This is the elbow body of a 45 kg robot arm, carried 0.9 m out from the shoulder, so its weight costs torque there; 300 are needed a year. From the point where the elbow axis (y, to the left) crosses the arm's middle plane, with x forward and z up, it joins an elbow reducer on the right (184 mm pilot, eighteen M8 on 204 mm, seat at y −62), its motor on the left (110 mm pilot, four M8 on 145 mm, flange at y 0), a gear case in front at x 180, and three wrist motors from behind at x 74 (70 mm pilots, four M6 on 100 mm) at y/z 123/242, 93/146 and 9/257, whose gear play is set at assembly. A 32 mm layshaft bearing sits at y/z 72/255 from x 90, oil fills the gear space, a cable bundle enters at the front, and at each end of travel a damper stops the elbow's 3,100 N m at a 161 mm lever. A cover over the motors (six M6) and the cables' plug block (two M4) screw on at x 74, a chin plate over the cable pocket at y 168 (four M5), an elbow bracket for the cable bundle at x 162 (two M6), and a hose bracket on top at z 322.5 (six M6).

Weight at the end of a 0.9 m arm decides the material: A356 weighs little more than a third of iron. At 300 a year, a sand casting gives the gear room, the cable pocket and the motor ring in one piece, and only joints and seats are milled.

Reducer and elbow motor must share an axis, so both bores are cut from the right in one holding. The motor's face is then back-faced through the bore, whose far mouth gets a 30° lead-in for the motor's O-ring.

The wrist motors sit on a wall 20 mm thick. Their pilots are bored 70.2 mm, which lets each motor slide to its least gear play before it is tightened. Two 8 mm dowel holes place the gear case, and ten M8 hold it.

A damper presses with 3,100/0.161 = 19 kN. It meets a solid pad between the ring and the gear room, with one face for each direction.

CAD program (build123d, mm):

```python
"""Arm housing."""

import math
from collections import namedtuple
from functools import cache
from build123d import *

LOWER_ARM = 900
ELBOW_RISE = 175
RANGES = ((-180, 180), (-90, 150), (-180, 75), (-400, 400), (-125, 120), (-400, 400))  # of the bare arm; the controller keeps gripper and hose clear
ELBOW, TUBE_AXIS, CENTRE = (0, LOWER_ARM), (0, ELBOW_RISE), (0, 0)
DRAFT = 1.3
STOCK = 3
LEAD_IN = 0.8
DRILL_POINT = 140
JIG_POINT = 118
FLOAT = 0.02
PITCH = {3: 0.5, 4: 0.7, 5: 0.8, 6: 1, 8: 1.25, 10: 1.5, 12: 1.75, 16: 2}
CORE_DRILL = {3: 2.5, 4: 3.3, 5: 4.2, 6: 5, 8: 6.8, 10: 8.5, 12: 10.2, 16: 14}
FINE_PITCH = 1.5
SMALL_PLUG = 12
END_PLAY = 0.1
BACK_LEAD = (2, 30)  # length and angle of a lead-in that an O-ring passes
MARK_R, MARK_DEEP = 1.5, 1.5
Facing = namedtuple("Facing", "name level")
Seat = namedtuple("Seat", "name outline top floor fit", defaults=[False])
Groove = namedtuple("Groove", "name spot d width top floor")
BackFace = namedtuple("BackFace", "name outline level width")
BackLead = namedtuple("BackLead", "name spot d mouth")  # the lead-in at the far mouth of a bore
Holes = namedtuple("Holes", "name spots d top depth kind pitch through", defaults=["drill", 0, False])
Teeth = namedtuple("Teeth", "module count shift start end")


def point(axis, spot, level):
    u, v = spot
    return {"X": Vector(level, u, v), "Y": Vector(u, level, v), "Z": Vector(u, v, level)}[axis[-1]]


def sense(axis):
    return -1 if axis[0] == "-" else 1


def on(axis, spot, level, turn=0):
    """The place at that spot and level, with its z along the axis."""
    return Location(Plane(point(axis, spot, level), x_dir=point(axis, (1, 0), 0), z_dir=point(axis, CENTRE, sense(axis)))) * Rot(0, 0, turn)


def polar(radius, angle, about=CENTRE):
    return (about[0] + radius * math.cos(math.radians(angle)), about[1] + radius * math.sin(math.radians(angle)))


def ring(count, diameter, about=CENTRE, first=0):
    return [polar(diameter / 2, first + 360 * k / count, about) for k in range(count)]


def rect(u0, u1, v0, v1):
    return [(u0, v0), (u1, v0), (u1, v1), (u0, v1)]


def circle(d, spot=CENTRE):
    return [(*spot, d / 2)]


def pad(u0, u1, v0, v1, r):
    return [(u, v, r) for u, v in rect(u0 + r, u1 - r, v0 + r, v1 - r)]


def belt(circles, inset=0):
    """The arcs of a belt round the circles: centre, radius, first and last angle."""
    turns = []
    for (u, v, r), (u2, v2, r2) in zip(circles, circles[1:] + circles[:1]):
        turns.append(math.degrees(math.atan2(v2 - v, u2 - u) - math.acos((r - r2) / math.hypot(u2 - u, v2 - v))))
    return [((u, v), r - inset, turns[k - 1], turns[k - 1] + (turns[k] - turns[k - 1]) % 360) for k, (u, v, r) in enumerate(circles)]


def outline(axis, circles, level, inset=0):
    if len(circles) == 1:
        return Face(Wire.make_circle(circles[0][2] - inset, Plane(on(axis, circles[0][:2], level))))
    arcs = [[point(axis, polar(r, a, c), level) for a in (first, (first + last) / 2, last)] for c, r, first, last in belt(circles, inset)]
    return Face(Wire([e for k, arc in enumerate(arcs) for e in (Edge.make_line(arcs[k - 1][2], arc[0]), Edge.make_three_point_arc(*arc))]))


def prism(axis, circles, start, end):
    return Solid.extrude(outline(axis, circles, start), point(axis, CENTRE, end - start))


def tapered(axis, circles, levels):
    """A loft through one outline at (level, inset) pairs."""
    return Solid.make_loft([outline(axis, circles, level, inset).outer_wire() for level, inset in levels], ruled=True)


def section(profile, axis="Z", spot=CENTRE):
    """Half a round body's section, from (radius, level) or (radius, level, corner radius)."""
    corners = [point(axis, (spot[0] + p[0], spot[1]), p[1]) for p in profile]
    face = Face(Wire.make_polygon(corners))
    for corner, p in zip(corners, profile):
        if len(p) > 2:
            face = face.fillet_2d(p[2], [face.vertices().sort_by_distance(corner)[0]])
    return face


def line_of(axis, spot=CENTRE):
    return Axis(point(axis, spot, 0), point(axis, CENTRE, 1))


def revolved(profile, axis="Z", spot=CENTRE):
    return Solid.revolve(section(profile, axis, spot), 360, line_of(axis, spot))


def block(radius, side=(), plan=(), end=(), facets=(), parting=None, wall=0):
    """A convex body from its side (x, z), plan (x, y) and end (y, z) views and slanted facets (point, normal), with all edges rounded.
    parting: (pull, level) drafts the faces along the pull. wall: gives the room inside it."""
    planes = [(Vector(p), Vector(n).normalized()) for p, n in facets]
    for axis, view in (("Y", side), ("Z", plan), ("X", end)):
        for a, b in zip(view, [*view[1:], *view[:1]]):
            planes.append((point(axis, a, 0), point(axis, (b[1] - a[1], a[0] - b[0]), 0).normalized()))
    solid = Solid.make_box(4000, 4000, 4000, Plane((-2000, -2000, -2000)))
    for origin, normal in planes:
        leans = [normal]
        if parting and abs(normal.dot(pull := point(parting[0], CENTRE, 1))) < 1e-6:
            origin += pull * (parting[1] - origin.dot(pull))
            leans = [(normal + pull * s * math.tan(math.radians(DRAFT))).normalized() for s in (1, -1)]
        for lean in leans:
            if max((Vector(v) - origin).dot(lean) for v in solid.vertices()) > 1e-3 - radius:
                solid = solid.split(Plane(origin - lean * radius, z_dir=lean), Keep.BOTTOM)
    return solid.offset_3d([], radius - wall, kind=Kind.ARC).solid() if radius else solid


def tapped(name, spots, size, top, depth, pitch=0, through=False):
    return Holes(name, spots, size, top, depth, "tap", pitch or PITCH[size], through)


def sync_mark(axis, start, end, level):
    """Each axis has two of these grooves. In line, they give its zero within one turn of the motor, and the resolver gives the rest."""
    return Seat("sync mark", [(*start, MARK_R), (*end, MARK_R)], level + sense(axis) * STOCK, level - sense(axis) * MARK_DEEP)


def drilled_size(holes):
    """Diameter and full-diameter depth that the drill cuts."""
    if holes.kind == "tap":
        return CORE_DRILL[holes.d] if holes.pitch == PITCH.get(holes.d) else holes.d - holes.pitch, holes.depth + (3 if holes.through else 2) * holes.pitch + 0.5
    return (holes.d - 0.2, holes.depth + 0.5) if holes.kind == "ream" else (holes.d, holes.depth)


def cutters(axis, feature, drill_point):
    """What one machined feature takes away."""
    s = sense(axis)
    if isinstance(feature, Facing):
        return [prism(axis, pad(-1500, 1500, -1500, 1500, 10), feature.level, feature.level + s * 60)]
    if isinstance(feature, BackFace):
        return [prism(axis, feature.outline, feature.level, feature.level - s * feature.width)]
    if isinstance(feature, BackLead):
        (long, angle), r, mouth = BACK_LEAD, feature.d / 2, feature.mouth
        return [revolved([(0, mouth + s * long), (r, mouth + s * long), (r + (long + 1) * math.tan(math.radians(angle)), mouth - s), (0, mouth - s)], axis, feature.spot)]
    if isinstance(feature, Groove):
        return [revolved(rect((feature.d - feature.width) / 2, (feature.d + feature.width) / 2, feature.floor, feature.top + s), axis, feature.spot)]
    if isinstance(feature, Seat):
        if not feature.fit:
            return [prism(axis, feature.outline, feature.floor, feature.top + s)]
        (*spot, r), top = feature.outline[0], feature.top
        return [revolved([(0, feature.floor), (r, feature.floor), (r, top - s * LEAD_IN), (r + LEAD_IN + 2, top + s * 2), (0, top + s * 2)], axis, spot)]
    d, deep = drilled_size(feature)
    tip = 0 if feature.kind == "flat" else d / 2 / math.tan(math.radians(drill_point / 2))
    sized = feature.depth + (2 * feature.pitch if feature.through else 0)
    steps = [(feature.d / 2, -sized), (d / 2, -sized)] if d < feature.d else []
    hole = revolved([(0, 2), (feature.d / 2, 2), *steps, (d / 2, -deep), (0, -deep - tip)])
    return [hole.moved(on(axis, spot, feature.top)) for spot in feature.spots]


def machine(sides, drill_point=DRILL_POINT):
    """Cuts the machined features, side by side, from the part that is being built."""
    for axis, features in sides.items():
        add([cut for feature in features for cut in cutters(axis, feature, drill_point)], mode=Mode.SUBTRACT, clean=False)


Bearing = namedtuple("Bearing", "bore outside width")
Motor = namedtuple("Motor", "size length flange pilot circle screw shaft reach bearing")
MEDIUM_MOTOR = Motor(130, 182, 14, 110, 145, 8, 22, 28, Bearing(25, 52, 15))  # axes 1 and 3
WRIST_MOTOR = Motor(90, 165, 10, 70, 100, 6, 19, 12, Bearing(20, 42, 12))  # axes 4 to 6
MOTOR_PILOT = 9  # the length of each motor's spigot
Reducer = namedtuple("Reducer", "ratio carrier pilot flange length top head seat circle count screw bore cranks")
REDUCER_3 = Reducer(145, 148, 184, 222, 66, 6, 20, 36, 204, 18, 8, 34, 36)
HUB_Y = -98  # both output faces on the lower arm


def motor_holes(motor, about=CENTRE):
    return ring(4, motor.circle, about, 45)


def case_holes(reducer, about=CENTRE):
    return ring(reducer.count, reducer.circle, about, 180 / reducer.count)


DAMPERS = [(s * x, z) for x, z in ((58, 211), (54, 737)) for s in (1, -1)]
DAMPER_FLATS = 28
DAMPER_TURN = 15
OVERRUN, STOP_FACE, STOP_Y = 1, 40, -90  # degrees past the range; the length of the face that a damper meets, and how far it stands out


def damper_angle(spot, further=0):
    """The direction of the corner that points to the hub, or so much further outward."""
    return math.copysign(90 - math.copysign(DAMPER_TURN + further, spot[0]), spot[1] - LOWER_ARM / 2)


def stop_face(spot, hub, turn, about=CENTRE):
    """The inner and outer end of the face that this damper meets, in the next link, where the lower arm is turned by so much about the hub."""
    facing, way = damper_angle(spot, 36), math.copysign(90, spot[0] * (hub[1] - spot[1]))
    ends = [Vector(polar(s * STOP_FACE / 2, facing + way, polar(DAMPER_FLATS, facing, spot))) - Vector(hub) for s in (1, -1)]
    return [tuple(end.rotate(Axis.Z, turn) + Vector(about))[:2] for end in ends]


RING_Y = -88
SEAM_X = 74
MOTOR_WALL_X = 94
GEAR_FACE_X = 180
CHIN_X = 162
HOUSING_TOP = 322.5
CHIN_Y = 168
BOX_END = [(-68, 54), (0, 52), (70, 54), (196, 118), (196, 322), (0, 326.5), (-68, 325)]
LOBE_END = [(-30, -104), (0, -107), (219, -101), (219, 150), (-30, 150)]
CHIN_SIDE = [(80, -104), (140, -104), (CHIN_X + 5, -88), (CHIN_X + 5, 110), (80, 110)]
CHIN_POCKET, CHIN_SCREWS, HARNESS_IN = pad(96, 146, -85, 30, 14), [(x, z) for x in (114, 140) for z in (-91, 42)], (100, -62)
BULGE_R, RING_3_R = 112, 122
BULGE_BACK, BULGE_ROOM_X = [(0, 94), (66, 106), (BULGE_R, 119, 6)], 126  # it clears the lower arm until a damper is pressed flat
LOW_STOP, HIGH_STOP = (stop_face(spot, ELBOW, end) for spot, end in zip(DAMPERS[2:], (RANGES[2][1] + OVERRUN, RANGES[2][0] - OVERRUN)))
STOP_PAD = [(60, 90), (105, LOW_STOP[0][1]), *LOW_STOP, (LOW_STOP[1][0], 120), (128, HIGH_STOP[1][1]), *HIGH_STOP[::-1]]  # between ring and bulge, with a face for each damper
RING_3_PLUGS = [(0, 78), (0, -78)]  # beside motor 3, under the cover
RING_3_ROOM = [(0, -120), (108, -120), (110, RING_Y), (110, -65), (89, -65), (88, -27), (52, -26), (51, 35), (0, 35)]
PINION_SHIFT = 0.35
MOTOR_PINION, MOTOR_6_PINION = Teeth(1.25, 12, PINION_SHIFT, 0, 15), Teeth(1.25, 44, 0, 0, 12)
LAY_TEETH, LAY_PINION = Teeth(1.25, 72, -PINION_SHIFT, 113, 126), Teeth(2, 12, PINION_SHIFT, 164, 194)
TEETH_4, TEETH_5, TEETH_6 = Teeth(2, 96, -PINION_SHIFT, 166, 191), Teeth(1.25, 144, -PINION_SHIFT, 130, 142), Teeth(1.25, 88, 0, 99, 109)
MESH_SETTING = 0.2  # the wrist motors' seats are so much wider than their pilots: each is slid to its mesh's least play before it is tightened


def apart(one, other):
    return one.module * (one.count + other.count) / 2


LAY_AT = polar(apart(TEETH_4, LAY_PINION), 48, TUBE_AXIS)
WRIST_MOTORS = [polar(apart(LAY_TEETH, MOTOR_PINION), -15, LAY_AT), polar(apart(TEETH_5, MOTOR_PINION), -17, TUBE_AXIS), polar(apart(TEETH_6, MOTOR_6_PINION), 84, TUBE_AXIS)]
GEAR_ROOM = [(*TUBE_AXIS, 102), (135, 150, 25), (140, 258, 25), (*LAY_AT, 52), (*WRIST_MOTORS[2], 36)]
BULGE_SCREWS, BULGE_BOSS = [polar(BULGE_R + 2, angle, TUBE_AXIS) for angle in (215, 180, 145)], 12
GEAR_CASE_SCREWS, GEAR_CASE_DOWELS = [(178, 300), (178, 210), (178, 134), (80, 78), (-48, 72), *BULGE_SCREWS, (-48, 304), (30, 310)], [(178, 255), (-50, 282)]
COVER_SCREWS = [(187, 288), (187, 180), (209, 86), (209, -60), (-58, 288), (-58, 165)]
HOSE_CLAMPS, CLAMP_SCREWS = [(100, 20), (160, 20)], [(-40, 0), (40, 0)]
HOSE_CLAMP_SCREWS = [(x, y + u) for x, y in HOSE_CLAMPS for u, _ in CLAMP_SCREWS]
HOSE_BRACKET_SCREWS, ELBOW_BRACKET_SCREWS = [(104, 110), (146, 110)], [(45, 22), (45, -12)]
PLUG_BLOCK_SCREWS = [(58, -79), (142, -79)]
SMALL_BEARING = Bearing(15, 32, 9)
LAY_SEATS = (90, 196)
LAY_SHIM = 1.4
LAY_BOSS_D, LAY_BOSS_X, LAY_FLOOR, PILOT_4_FLOOR = 52, LAY_SEATS[0] + SMALL_BEARING.width, LAY_SEATS[0] - END_PLAY - LAY_SHIM, SEAM_X + MOTOR_PILOT + 0.5  # motor 4's pilot ends behind that seat
HOUSING_SIDES = {
    "+X": [Facing("gear case face", GEAR_FACE_X), Seat("chin face", pad(4, 184, -104, 44, 12), CHIN_X + 6, CHIN_X), Seat("chin plate face", pad(CHIN_Y, CHIN_Y + 26, -122, 64, 12), CHIN_X + 6, 94),
           Seat("bearing boss", circle(LAY_BOSS_D + 4, LAY_AT), LAY_BOSS_X + STOCK, LAY_BOSS_X), Seat("layshaft bearing", circle(SMALL_BEARING.outside + FLOAT, LAY_AT), LAY_BOSS_X, LAY_FLOOR, True),
           Seat("inner ring relief", circle(24, LAY_AT), LAY_FLOOR, LAY_FLOOR - 1), Seat("motor shaft way", circle(30, WRIST_MOTORS[0]), MOTOR_WALL_X, PILOT_4_FLOOR - 1),
           *[Seat("motor pilot", circle(WRIST_MOTOR.pilot + MESH_SETTING, spot), MOTOR_WALL_X, SEAM_X + 1) for spot in WRIST_MOTORS[1:]],
           Seat("harness way", circle(46, HARNESS_IN), CHIN_X, 128), tapped("gear case", GEAR_CASE_SCREWS, 8, GEAR_FACE_X, 20),
           Holes("dowels", GEAR_CASE_DOWELS, 8, GEAR_FACE_X, 11, "ream"), tapped("elbow bracket", ELBOW_BRACKET_SCREWS, 6, CHIN_X, 10.5)],
    "-X": [Seat("cover face", pad(-80, 232, 150, 338, 12), SEAM_X - 7, SEAM_X), Seat("cover face", pad(32, 232, -118, 175, 12), SEAM_X - 7, SEAM_X),
           Seat("motor pilot", circle(WRIST_MOTOR.pilot + MESH_SETTING, WRIST_MOTORS[0]), SEAM_X, PILOT_4_FLOOR, True),
           *[Seat("pilot mouth", circle(WRIST_MOTOR.pilot + MESH_SETTING, spot), SEAM_X, SEAM_X + 1.5, True) for spot in WRIST_MOTORS[1:]],
           tapped("motors", [p for spot in WRIST_MOTORS for p in motor_holes(WRIST_MOTOR, spot)], WRIST_MOTOR.screw, SEAM_X, 11.5), tapped("cover", COVER_SCREWS, 6, SEAM_X, 11.5),
           Seat("plug block way", pad(68, 132, -88, -66, 8), SEAM_X, 112), tapped("plug block", PLUG_BLOCK_SCREWS, 4, SEAM_X, 10)],
    "-Y": [Seat("reducer face", circle(REDUCER_3.flange + 4), STOP_Y, HUB_Y + REDUCER_3.seat), Seat("reducer pilot", circle(REDUCER_3.pilot), HUB_Y + REDUCER_3.seat, -28, True),
           Seat("motor pilot", circle(MEDIUM_MOTOR.pilot), -28, 5), BackFace("motor face", pad(-68, 68, -68, 68, 41), 0, 8), BackLead("motor pilot", CENTRE, MEDIUM_MOTOR.pilot, 0),
           tapped("reducer", case_holes(REDUCER_3), REDUCER_3.screw, HUB_Y + REDUCER_3.seat, 21), sync_mark("-Y", (0, -123), (0, -112), RING_Y)],
    "+Z": [Seat("hose bracket pad", pad(80, 200, -36, 210, 12), HOUSING_TOP + 6, HOUSING_TOP), tapped("hose bracket", HOSE_CLAMP_SCREWS + HOSE_BRACKET_SCREWS, 6, HOUSING_TOP, 10.5)],
}
HOUSING_JIG = {"+Y": [tapped("chin plate", CHIN_SCREWS, 5, CHIN_Y, 10.5), tapped("motor", motor_holes(MEDIUM_MOTOR), MEDIUM_MOTOR.screw, 0, 18),
                      tapped("oil plugs", RING_3_PLUGS, SMALL_PLUG, -1, 26, FINE_PITCH, True)]}


@cache
def housing_body():
    parting = ("Y", -1)
    with BuildPart() as part:
        add(block(20, rect(0, 260, -200, 400), end=BOX_END))
        revolve(section([*BULGE_BACK, (BULGE_R, 230), (0, 230)], "X", TUBE_AXIS), line_of("X", TUBE_AXIS))
        add([block(BULGE_BOSS - 1, rect(GEAR_FACE_X - 34, 230, z - BULGE_BOSS, z + BULGE_BOSS), rect(0, 300, y - BULGE_BOSS, -50), parting=("Y", y)) for y, z in BULGE_SCREWS])
        add(block(20, rect(0, 260, -200, 400), end=LOBE_END, facets=[((0, 0, 151), (0, 0.03, 1))]) & block(0, rect(0, 96, -200, 400), rect(-100, 300, -1, 300), parting=parting))
        add(block(0, rect(SEAM_X - 6.5, GEAR_FACE_X + 6, -200, 400), rect(-100, 300, -150, 300), parting=parting), mode=Mode.INTERSECT)
        add(block(8, CHIN_SIDE, rect(0, 300, -60, CHIN_Y + STOCK), parting=parting))
        revolve(section([(0, RING_Y), (RING_3_R - 2.5, RING_Y, 3), (RING_3_R, -1), (0, -1)], "Y"), Axis.Y)
        add(tapered("Y", pad(-62, 62, -62, 62, 24), [(-2, 0), (STOCK, 0.5)]))
        add(block(3, STOP_PAD, rect(SEAM_X - 5, 300, STOP_Y, 2), parting=parting))
    return part.part


@cache
def housing_rooms():
    with BuildPart() as gears:
        add(prism("X", GEAR_ROOM, MOTOR_WALL_X, GEAR_FACE_X + 10))
        add(block(0, rect(GEAR_FACE_X - 20, GEAR_FACE_X + 40, 60, 310), rect(0, 300, -106, 170), parting=("Y", -1)) & block(0, rect(GEAR_FACE_X + 6, 300, 0, 400), rect(0, 300, -200, 200)))
        add(block(0, rect(0, BULGE_ROOM_X, 0, 400), rect(-100, 300, -200, -58)), mode=Mode.SUBTRACT)
        add(tapered("X", circle(LAY_BOSS_D, LAY_AT), [(MOTOR_WALL_X, 0), (LAY_BOSS_X + STOCK, 0.5)]), mode=Mode.SUBTRACT)
    with BuildPart() as chin:
        add(tapered("Y", CHIN_POCKET, [(62, -0.5), (CHIN_Y + 35, 3)]))
        add(block(12, [(96, -88), (144, -88), (146, 52), (96, 52)], rect(0, 300, -30, 140)))
    return [gears.part, revolved(RING_3_ROOM, "Y"), chin.part]


with BuildPart() as part:
    add(housing_body())
    add(housing_rooms(), mode=Mode.SUBTRACT)
    machine(HOUSING_SIDES)
    machine(HOUSING_JIG, JIG_POINT)

result = part.part
```
